When the hood of a slide stainer stands open at 75°, a steel tail on each side of it must meet a fixed stop on the side wall.

- Datum: the steel wall's inner face and the hood's hinge axis.
- The tail is 3 mm thick and lies 47 to 50 mm from the wall. It swings forward and ends upright, with its front face 42 mm in front of the axis. Contact is 71 mm below the axis.
- Load, from a 150 N gas spring 67 mm from the axis and half of a 25 N pull at 536 mm: (150 × 67 + 12.5 × 536) / 71 = 236 N forward.
- The spring's 15 mm tube must pass freely. Its centre is 59 mm from the wall, and at contact height it sweeps 35 to 77 mm in front of the tail's face.
- Left and right walls are mirrored; 400 stops a year.
- Solvent vapour is present.

A 236 N push nearly 50 mm out from the wall calls for a plate loaded edgewise. The stop is an angle in 3 mm DC01 steel, laser-cut, bent once, welded to the wall and powder-coated.

Its horizontal plate is 60 mm deep at the wall and reaches 56 mm out, 6 mm past the tail. The tail strikes its rear edge, so the stress at the wall is 236 × 48.5 × 6 / (3 × 60²) = 6.4 MPa.

The front corner is cut off at 45°, leaving 22 mm at the tip. A full rectangle would stand in the path of the gas spring's tube.

The flange along the wall is 29.5 mm high and gives the weld its seat. The plate's mid-plane lies at contact height, so the same piece, turned over, fits the opposite wall.

The part in build123d (millimetres):

```python
"""Hood stop, drawn as it sits on the right wall.

x = 0 is the wall's inner face, with the wall on the +x side; y points to the rear, z up.
The origin lies 42 in front of the hood's hinge axis and 71 below it.
"""

from build123d import *

T = 2  # default thickness in bent(); this part is MAST_T thick
SIDE = 578
STRUT_X = 526
MAST_T = 3
X, Y, Z = Vector(1, 0, 0), Vector(0, 1, 0), Vector(0, 0, 1)
CUT = Mode.SUBTRACT


def prism(axis, outline, start, end):
    """An outline of (u, v) or (u, v, corner radius), extruded along X, Y or Z."""
    plane = Plane.YZ.offset(start) if axis == X else Plane.XZ.offset(-start) if axis == Y else Plane.XY.offset(start)
    with BuildPart() as body:
        with BuildSketch(plane) as sketch:
            Polygon(*[p[:2] for p in outline], align=None)
            for u, v, radius in (p for p in outline if len(p) == 3):
                fillet(sketch.vertices().sort_by_distance((u, v, 0))[0], radius)
        extrude(amount=end - start, dir=axis)
    return body.part


def bent(axis, line, start, end, t=T, r=None):
    """Sheet folded along a line; the metal lies to the left of the line."""
    points, near, far = [Vector(p) for p in line], [], []
    lefts = [Z.cross(b - a).normalized() for a, b in zip(points, points[1:])]
    for p, before, after in zip(points, lefts[:1] + lefts, lefts + lefts[-1:]):
        turn = round(before.cross(after).Z)
        q = p + (before + after) * t / (1 + before.dot(after))
        near.append((p.X, p.Y, (r or t) + t * (turn > 0))[:2 + abs(turn)])
        far.append((q.X, q.Y, (r or t) + t * (turn < 0))[:2 + abs(turn)])
    return prism(axis, near + far[::-1], start, end)


tip, top = STRUT_X - SIDE - 4, MAST_T / 2
with BuildPart() as stop:
    add(bent(Y, [(0, -28), (0, top), (tip, top)], -60, 0, MAST_T, 4))
    add(prism(Z, [(tip, -22), (tip, -60), (-18, -60)], -top, top), mode=CUT)

result = stop.part
```
